This part holds the plastic valve seat of a gas regulator in place and limits how far the diaphragm above can sink. Heights are from the floor of the regulator's chamber.

- Hole in the floor: M14 × 1, 6 mm deep, with a 13 mm bore below it.
- Seat: a 2.0 mm thick disc in that bore, its top 6.0 mm down. It is to be squeezed by 5 %, whoever does the tightening.
- A 2.4 mm valve stem passes through the middle. The valve opens 3.5 mm², and the way out into the chamber must stay several times larger, even with the diaphragm at its lowest.
- Diaphragm: thin metal foil, underside 4.0 mm up. Stop it after 0.4 mm, against a spring of up to 711 N.
- Two ducts in the floor, to the outlet and the gauge, begin 10.5 mm from the axis. Keep them open.
- Wetted by dry nitrogen or air: no rust, no plating.
- Quantity: 1,500 a year.

The squeeze must not depend on the fitter, so length sets it. The threaded part reaches 6.1 mm below the floor and presses the seat by 0.1 mm. Then the head locks on the floor.

The head is 3.6 mm high, which stops the foil after 0.4 mm. If the rim under the head, 14 to 14.6 mm in diameter, carried the whole spring, it would see 711 N / 13.5 mm² = 53 MPa.

A foil lying on the head would close the 5 mm bore. A slot 3 mm wide and 2 mm deep therefore crosses the top, and its two mouths give 12 mm² for the valve's 3.5 mm².

It is turned from hexagon bar of 316L, which needs no plating. The 15 mm hexagon takes a socket; the chamber, 40 mm in diameter and 4 mm deep, keeps an open spanner off it. Its corners, 17.3 mm across, stay clear of the ducts. The thread has a relief under the head, so that the head can seat.

CAD program (CadQuery, mm):

```python
"""Seat bushing, head up. Z = 0 is its lower end, 6.1 mm below the chamber's floor.

BODY_H (the diaphragm's underside), CHAMBER_Z (the floor) and SEAT_Z (the seat's underside) are heights from the regulator's base.
"""

from math import cos, radians, tan
import cadquery as cq

SEAT_THREAD = (14, 1, 13)
SQUEEZE = 0.1
BODY_H = 41
CHAMBER_Z = 37
SEAT_Z = 29
SEAT_T = 2
FEED_D = 5
TRAVEL = 0.4
BUSHING_AF, SLOT_W, SLOT_DEPTH = 15, 3, 2
BUSHING_L = CHAMBER_Z + SQUEEZE - SEAT_Z - SEAT_T  # its head locks on the floor once the seat is squeezed


def turned(*outline):
    """Revolves an outline of (diameter, height) about the Z axis."""
    points = [(d / 2, z) for d, z in outline]
    return cq.Workplane("XZ").polyline(points).close().revolve(360, (0, 0, 0), (0, 1, 0))


def root(thread):
    return round(thread[0] - 1.55 * thread[1], 1)


def relief(thread):
    return round(1.6 * thread[1], 1)


def stud(thread, shoulder, tip):
    """A male thread on its core, with a relief at its shoulder and a chamfer at its tip."""
    d, core = thread[0], root(thread)
    first, last = shoulder - relief(thread), tip + (d - core) / 2
    return turned((0, 0), (core, 0), (core, tip), (d, last), (d, first), (core, first), (core, shoulder), (0, shoulder))


def hexagon(flats, low, high):
    """A hexagon whose corners are chamfered at 30 degrees."""
    corners = flats / cos(radians(30))
    drop = (corners - flats + 0.6) / 2 * tan(radians(30))
    nut = cq.Workplane("XY").workplane(offset=low).polygon(6, corners).extrude(high - low)
    return nut.intersect(
        turned((0, low), (flats - 0.4, low), (corners + 0.2, low + drop), (corners + 0.2, high - drop), (flats - 0.4, high), (0, high))
    )


top = BODY_H - TRAVEL - CHAMBER_Z + BUSHING_L  # stops the diaphragm

result = (
    stud(SEAT_THREAD, BUSHING_L, 0.8)
    .union(hexagon(BUSHING_AF, BUSHING_L, top))
    .cut(cq.Workplane("XY").circle(FEED_D / 2).extrude(top))
    .cut(cq.Workplane("XY", origin=(0, 0, top)).box(SLOT_W, 2 * BUSHING_AF, 2 * SLOT_DEPTH))
)
```
